Twenty of these a year keep wash water, dust and ammonia out of a robot's tub. The seal lies between the tub's flat top frame and a thin sheet deck, and the deck comes off for service.

Datum: middle of the frame, x right, y forward. The frame reaches x ±157, y ±232. Its openings, with 10 mm corners, are x ±139 for y −164 to 129, x ±107 for y −214 to −164, and x ±107 for y 171 to 214. The deck is in two sheets that meet at y 150. At the corners, posts and lead nuts need everything beyond both x ±121 and y ±178 left clear.

Spacers 8 mm across hold the deck 2 mm above the frame. They stand at x ±148 for y 139, 36, −67 and −170; x ±50 at y 139; x ±46 and ±138 at y 161; x 0 and ±95 at y ±223.

With the gap fixed at 2 mm by the spacers, 3 mm closed-cell foam is squeezed by a third. That takes up the waviness of thin sheet without bowing it much between screws.

I cut the gasket in one piece, so there is no butt joint to leak, and it runs under both deck sheets. Where they meet it is 42 mm wide, 21 mm to each side of the joint. Along the walls it is 18 mm wide. The 8 mm holes fit round the spacers and leave at least 4 mm of foam round each one. At the corners it steps in round posts and nuts and keeps 14 mm of width.

The foam is self-adhesive and stays on the frame when the deck comes off. Laser cutting needs no die, which suits twenty a year.

The part in CadQuery (millimetres):

```python
"""Lid gasket."""

import cadquery as cq

TUB_W = 320
TUB_L = 470
TUB_T = 3
TUB_X = TUB_W / 2
TUB_Y = TUB_L / 2
RIM_LAND = 18  # width of the tub's sealing rim
FOAM_T = 3
NOTCH_X, NOTCH_Y, NOTCH_LAND = 121, 178, 14
LID_SEAM = 150
SEAM_ROW = 11
OPENING_FRONT = LID_SEAM - TUB_T - RIM_LAND  # the rim has a bar under the seam
SPACER_D = 8  # spacers in the foam, which the lid is screwed down on
END_SCREWS, END_SCREW_Y = (-95, 0, 95), 223
LID_SCREWS = [(s * 148, LID_SEAM - SEAM_ROW - 103 * k) for s in (1, -1) for k in range(4)] + [(x, -END_SCREW_Y) for x in END_SCREWS]
HAND_SCREWS = [(s * 50, LID_SEAM - SEAM_ROW) for s in (1, -1)]  # turned by hand
STRIP_SCREWS = [(92 * k - 138, LID_SEAM + SEAM_ROW) for k in range(4)] + [(x, END_SCREW_Y) for x in END_SCREWS]
DECK_SCREWS = LID_SCREWS + HAND_SCREWS + STRIP_SCREWS


def mirrored(points):
    """A half outline on +x, closed by its mirror image."""
    return points + [(-x, y) for x, y in reversed(points)]


def notched(x, y):
    """An outline from -y to y, whose corners step in round the posts."""
    return mirrored([(NOTCH_X, -y), (NOTCH_X, -NOTCH_Y), (x, -NOTCH_Y), (x, NOTCH_Y), (NOTCH_X, NOTCH_Y), (NOTCH_X, y)])


def openings(depth):
    """The frame's two openings: the large one behind the bar under the seam, and the small one ahead of it."""
    x, y, step, shoulder = TUB_X - TUB_T - RIM_LAND, TUB_Y - TUB_T - RIM_LAND, NOTCH_X - NOTCH_LAND, NOTCH_LAND - NOTCH_Y
    large = [(step, -y), (step, shoulder), (x, shoulder), (x, OPENING_FRONT)]
    small = [(step, 2 * LID_SEAM - OPENING_FRONT), (step, y)]
    return (
        cq.Workplane("XY")
        .polyline(mirrored(large)).close()
        .polyline(mirrored(small)).close()
        .extrude(depth)
        .edges("|Z").fillet(10)
    )


result = (
    cq.Workplane("XY")
    .polyline(notched(TUB_X - TUB_T, TUB_Y - TUB_T)).close()
    .extrude(FOAM_T)
    .edges("|Z").fillet(2)
    .cut(openings(FOAM_T))
    .faces(">Z").workplane(origin=(0, 0, FOAM_T))
    .pushPoints(DECK_SCREWS)
    .hole(SPACER_D)
)
```
